Panels weighing up to 80 kg are laid on a free-running roller just before they reach a sander's conveyor; another takes them at the far end. Design the roller's body.

- It turns on a fixed axle, 22.2 mm thick in the middle, with two sealed 6004 bearings (42 mm outside, 12 mm wide).
- The bearings' outer faces lie 630 mm apart, flush with the roller's ends.
- Side cheeks stand 650 mm apart.
- A moving stop plate comes within 30 mm of the axis.
- Load: a whole panel may balance on it for a moment, 800 N at mid-length.
- The surface must not mark or stain wood, nor rust in a damp shop.
- 300 a year.

With 30 mm of room round the axis and a 42 mm bearing inside, the body is a tube of 47.6 mm diameter with a wall of 4 mm. Its radius of 23.8 mm clears the stop plate by 6 mm.

S235 is strong enough. At mid-length, 800 N gives a moment of 800 × 630 / 4 = 126 N m and a stress of 23 MPa, and the tube sags about 0.15 mm.

The 39.6 mm bore clears the axle and needs no work along its length. Only the last 12 mm at each end is bored, to 41.98 mm, so that the bearings press in flush. The tube passes through the lathe's spindle and is machined one end at a time.

Chrome plating gives a smooth surface that neither rusts nor stains the panels.

CAD program (build123d, mm):

```python
"""Support roller."""

from functools import cache
from build123d import *

SIDES = (-1, 1)
SMALL_D, SMALL_BORE, SMALL_HALF = 47.625, 39.625, 315  # the tube's outside, its bore and half its length
CUT = Mode.SUBTRACT


def start(axis, span):
    """The sketch plane from which a feature runs over its span."""
    return {"X": Plane.YZ.offset(min(span)), "Y": Plane.XZ.offset(-max(span)), "Z": Plane.XY.offset(min(span))}[axis]


def about(half, middle=0):
    return middle - half, middle + half


def rounds(axis, diameter, span, places=((0, 0),), mode=Mode.ADD):
    with BuildSketch(start(axis, span)) as sketch:
        with Locations(*places):
            Circle(diameter / 2)
    extrude(sketch.sketch, amount=abs(span[1] - span[0]), mode=mode)


def holes(axis, diameter, span, places=((0, 0),)):
    rounds(axis, diameter, span, places, CUT)


@cache
def make_support_roller():
    with BuildPart() as part:
        rounds("X", SMALL_D, about(SMALL_HALF))
        holes("X", SMALL_BORE, about(SMALL_HALF))
        for s in SIDES:
            holes("X", 41.98, about(12, s * SMALL_HALF))  # N7 seats of two 6004
    return part.part


result = make_support_roller()
```
